Two M3 screws come up from a drone's fin and hold on its foam stabiliser. They need something to pull on inside the foam.

Take the point midway between the screws as datum. They stand 16 mm to each side of it. Below lies the fin's flange, 44 mm wide and 30 mm long. The threads are bought tee nuts that drop in from above: barrel 4 mm across and under 3 mm long, flange 10 mm, with prongs that must bite. Above is the stabiliser's foam, which can be glued to, except for a hollow of 13 x 22 mm in the middle and an 11 mm pocket over each nut.

In a dive the stabiliser lifts with 21 N. A gust on one half adds a rolling moment of 1.3 N·m. The screws come out now and then for repairs. Quantity: 2,000 a year.

Prongs need wood to bite in, and the load has to be spread before it reaches foam. Plywood does both. At 3 mm it is just thicker than the nut's barrel, so the barrel doesn't stand out below and the plate lies flat on the flange.

I give it the flange's outline, 44 x 30 mm with 6 mm corners, so the clamped faces match. Less the hollow and the nut pockets, about 800 mm² is left for glue. The 21 N lift is then under 0.03 N/mm², and the rolling moment adds about 1300 / 6600 = 0.20 N/mm² at the ends, with hollow, pockets and round corners taken off the section. Together that is about 0.22 N/mm². Light moulded foam tears at roughly 0.3 to 0.4 N/mm², so the joint holds, but only 1.3 to 1.8 times over, and the glue must cover the whole face.

The two holes are 3.96 mm, a little under the barrel, so that the nuts sit snugly. A laser cut varies by more than that 0.04 mm, so it is the prongs that keep the nuts put while the screws are out. The part is flat with plain holes, so it is laser-cut.

CAD program (CadQuery, mm):

```python
"""Nut plate."""

import cadquery as cq

PLY = 3
GRIP = 0.04  # the holes are drawn this much under the nut's barrel; its prongs do the holding
SADDLE_SIZE = (44, 30)
SADDLE_PITCH = 32
TEE_M3 = (3, 10, 0.8, 4)
SADDLE_HOLES = [(-SADDLE_PITCH / 2, 0), (SADDLE_PITCH / 2, 0)]

plate = (
    cq.Workplane("XY")
    .rect(*SADDLE_SIZE)
    .extrude(PLY)
    .edges("|Z")
    .fillet(6)
    .faces(">Z")
    .workplane(origin=(0, 0, PLY))
    .pushPoints(SADDLE_HOLES)
    .hole(TEE_M3[3] - GRIP)
)

result = plate
```
